Small ball-shaped rollers keep a pool robot's side off the wall, and this piece holds one of them to the side cover. The roller is two half balls of 9.5 mm radius, pressed on an upright 3 mm pin with their flat faces 3 mm apart; the piece works in that gap and the pin turns in it. Measured from the pin's axis toward the robot, the cover has a seat at 10.2 mm and in it a slot 8.3 mm long and 2.9 mm high at its mouth, which narrows to 8.1 mm and opens into free space at 19.2 mm. The wall can push the roller inward with 21 N, in chlorinated water with some grit. It has to go in from outside without tools, 48,000 times a year.

Pin bearing and spring in one small piece, under water: acetal does both. The outline has a constant thickness, so it is moulded flat in one mould plate, with the gate at the rim.

At 2.6 mm thick it leaves 0.2 mm to each half ball. A round band of 8.6 mm radius fills the gap but stays 0.9 mm inside the ball, so only the roller touches the wall. The pin turns in a 3.2 mm hole; 21 N on 3 × 2.6 mm is 2.7 MPa.

The wall's push goes through two shoulders straight into the cover's seat, not into the snap. The snap is two prongs, 1.7 mm thick, whose hooks catch 0.1 mm behind the slot. Each bends by about 0.44 mm on the way in, a strain of 1.5 × 1.7 × 0.44/9.1² = 1.4%, which acetal stands.

CAD program (CadQuery, mm):

```python
"""Guide carrier. The band between the halves of a roller. Its prongs snap into the cover"""

import cadquery as cq

GUIDE_R = 9.5
GUIDE_T, GUIDE_FLOOR, GUIDE_SEAT, GUIDE_STEM, GUIDE_PIN = 2.6, 10.2, 9, 8, (3, 14)

stem, catch = GUIDE_STEM / 2, -GUIDE_FLOOR - GUIDE_SEAT - 0.1
half = [(stem + 1.5, 0), (stem + 1.5, -GUIDE_FLOOR), (stem, -GUIDE_FLOOR), (stem, catch), (stem + 0.5, catch), (stem + 0.5, catch - 0.5), (stem - 0.6, catch - 2.5),
        (stem - 1.7, catch - 2.5), (stem - 1.7, -GUIDE_FLOOR)]
carrier = (
    cq.Workplane("XY")
    .circle(GUIDE_R - 0.9)
    .extrude(GUIDE_T / 2, both=True)
    .polyline(half + [(-x, y) for x, y in reversed(half)])
    .close()
    .extrude(GUIDE_T / 2, both=True)
    .faces(">Z")
    .workplane(origin=(0, 0, 0))
    .hole(GUIDE_PIN[0] + 0.2)
)

result = carrier
```
